- Carries a hanging camera head on soft mounts.
- Datum: the head's vertical pan axis, y towards the tail, in mm.
- Sits on four rubber dampers, M4, at (±48, ±48).
- The pan motor, 50 in diameter, hangs below on four M3 screws on a 38 circle, at 45° to the axes. Leads go down its hollow shaft, and its own lead comes up at (18, 0). Both need 10 mm holes for bushes.
- A driver box, 60 × 36 × 14, stands on top, with M3 holes at (±24, 78).
- A pin on the head swings at radius 30.5. An M3 screw head at (21.5, −21.5) must stop it.
- Frame pillars stand at (±84, −59), and a circuit board begins at y = 135.
- Load: 1.2 kg head, 8 g in a landing.
- 100 a year.

All the interfaces lie in one plane, so this is a flat laser-cut sheet without bends. I choose 2 mm 5052-H32.

The outline is 116 mm wide, which leaves nearly 8 mm of metal outside the damper holes and stays clear of the pillars. Behind the dampers it narrows to a tail that ends at y = 98, enough to carry the driver and well short of the circuit board.

Load runs from the motor's four screws to the four dampers, along the diagonals. Between them four slots, 56 × 16 mm, take out metal that carries little. They leave diagonal arms 16.5 mm wide at the narrowest.

In an 8 g landing each damper takes 1.2 × 9.81 × 8 / 4 = 23.5 N. At 23 mm from the narrow section that gives about 50 MPa, a quarter of the sheet's yield.

Holes are 4.5 mm for M4, 3.4 mm for M3, and 10 mm for the two bushes.

The model, in FreeCAD:

```python
"""Gimbal plate."""

import math
import FreeCAD as App
import Part
from FreeCAD import Vector

CLEAR = {3: 3.4, 4: 4.5, 6: 6.6}
GIMBAL_PCD = 38
DAMPER_X = 48
GIMBAL_PLATE, GIMBAL_PLATE_T, DRIVER, DRIVER_Y = (116, -58, 98), 2, (60, 36, 14), 78
PAN_RANGE = 172
PAN_PIN = (3, 30)
PAN_PIN_BEARING = 135
PAN_STOP_HEAD = 5.5
DRIVER_PLUGS_X = (0, 9, -9, 18)
BUSH = (10, 8.4, 13)  # hole, bore and flange of the cable bushes


def polar(radius, angle):
    return radius * math.cos(math.radians(angle)), radius * math.sin(math.radians(angle))


def bolt_circle(diameter, count=4, start=45):
    return [polar(diameter / 2, start + 360 * k / count) for k in range(count)]


def mirrored(half):
    return half + [(-x, y) for x, y in half[::-1]]


def on(points, z=0):
    return [Vector(x, y, z) for x, y in points]


def drill(shape, places, d, depth):
    """Holes that go in along -z of each place."""
    return shape.cut([Part.makeCylinder(d / 2, depth, place, Vector(0, 0, -1)) for place in places])


def slot_overall(x, length, width, height):
    """Slot along y, centred on (x, 0)."""
    r = width / 2
    h = length / 2 - r
    a, b, c, d = on([(x + r, -h), (x + r, h), (x - r, h), (x - r, -h)])
    edges = [
        Part.LineSegment(a, b).toShape(),
        Part.Arc(b, Vector(x, h + r, 0), c).toShape(),
        Part.LineSegment(c, d).toShape(),
        Part.Arc(d, Vector(x, -h - r, 0), a).toShape(),
    ]
    return Part.Face(Part.Wire(edges)).extrude(Vector(0, 0, height))


DAMPERS = [(x, y) for x in (-DAMPER_X, DAMPER_X) for y in (-DAMPER_X, DAMPER_X)]
GIMBAL_SCREWS = bolt_circle(GIMBAL_PCD)
DRIVER_SCREWS = [(-24, DRIVER_Y), (24, DRIVER_Y)]
PAN_LEAD = (DRIVER_PLUGS_X[-1], 0)
PAN_PIN_R = (PAN_PIN[0] + PAN_STOP_HEAD) / 4 / math.sin(math.radians(180 - PAN_RANGE) / 2)
PAN_STOP_AT = polar(-PAN_PIN_R, PAN_PIN_BEARING)

width, front, rear = GIMBAL_PLATE
plan = on(mirrored([(width / 2, front), (width / 2, -front), (DRIVER[0] / 2 + 4, rear)]))
plate = Part.Face(Part.makePolygon(plan + plan[:1])).extrude(Vector(0, 0, GIMBAL_PLATE_T))
corners = [e for e in plate.Edges if abs(e.CenterOfMass.z - GIMBAL_PLATE_T / 2) < 1e-6]
plate = plate.makeFillet(8, corners)

slot = slot_overall(43, 56, 16, GIMBAL_PLATE_T)
plate = plate.cut([slot.rotated(Vector(0, 0, 0), Vector(0, 0, 1), 90 * k) for k in range(4)])

for points, d in ((DAMPERS, CLEAR[4]), (GIMBAL_SCREWS + DRIVER_SCREWS + [PAN_STOP_AT], CLEAR[3]), ([(0, 0), PAN_LEAD], BUSH[0])):
    plate = drill(plate, on(points, GIMBAL_PLATE_T), d, GIMBAL_PLATE_T)

result = plate
Part.show(result)
```
